- Lets the first axis of a heavy robot turn freely to ±185°, then, a few degrees later, begins to brake it to a stop.
- Slides in an arc-shaped track: mean radius 334 mm, 52 mm wide, 48 mm deep. A 15 mm cover lies on the track, with an arc slot 36 mm wide on the same radius.
- A finger under the column pushes it. At axis zero the finger is opposite the track's middle. It is 60 mm wide along the arc, flat-sided, and its tip, with edges rounded to 8 mm, passes 66 mm above the track's floor.
- It then meets a crash damper in the track. The dampers are Ø40, with centres 20.5 mm above the floor, and lie along the tangent at ±45° from the track's middle. Their near ends are 90 mm before those points.
- Each damper pushes back with 100 kN over 125 mm.
- 400 a year, in a dry, dusty place.

The part needs a shoe that stays in the track and a horn that reaches the finger.

- The shoe is 51.8 mm wide and 47.7 mm high, which leaves 0.2 and 0.3 mm of play, so it slides but cannot climb out.
- Finger and damper push at different heights, about 63 mm apart. That tips the shoe with 6.3 kNm. Its length of 133 mm spreads this between floor and cover.
- The horn is 32 mm wide, 2 mm clear of the slot on each side. It rises to 92.7 mm, so the finger overlaps it by 27 mm.
- At its root the horn bears 100 kN × 36 mm / 18,000 mm³, about 200 MPa.
- Both ends are round, so they meet finger and damper at any angle. The finger's contact is then a 19 mm line under 100 kN, which is why it is 42CrMo4.
- Shoe and horn span ±7° and ±3° between their end radii, which puts the first contact with a damper at 187°. The damper's full 125 mm lets the axis run on another 22°, to 209°, so that sweep must be kept clear too.

It is milled from one block, so no joint has to carry the blow.

The part in build123d (millimetres):

```python
"""Trailing stop."""

import math
from build123d import *

UP = (0, 0, 1)


def polar(r, angle, about=(0, 0)):
    return (about[0] + r * math.cos(math.radians(angle)), about[1] + r * math.sin(math.radians(angle)))


STOP_R = 334
STOP_SLIDER, STOP_HORN = (51.8, 7, 47.7), (32, 3, 45)  # shoe and horn: width, half angle, height


def arc_slot(half, width):
    with BuildSketch(mode=Mode.PRIVATE) as slot:
        SlotArc(Edge.make_three_point_arc(*(polar(STOP_R, a) for a in (-half, 0, half))), width)
    return slot.sketch.face()


width, half, height = STOP_SLIDER
with BuildPart() as slider:
    extrude(arc_slot(half, width), height, dir=UP)
    extrude(arc_slot(STOP_HORN[1], STOP_HORN[0]), height + STOP_HORN[2], dir=UP)

result = slider.part
```
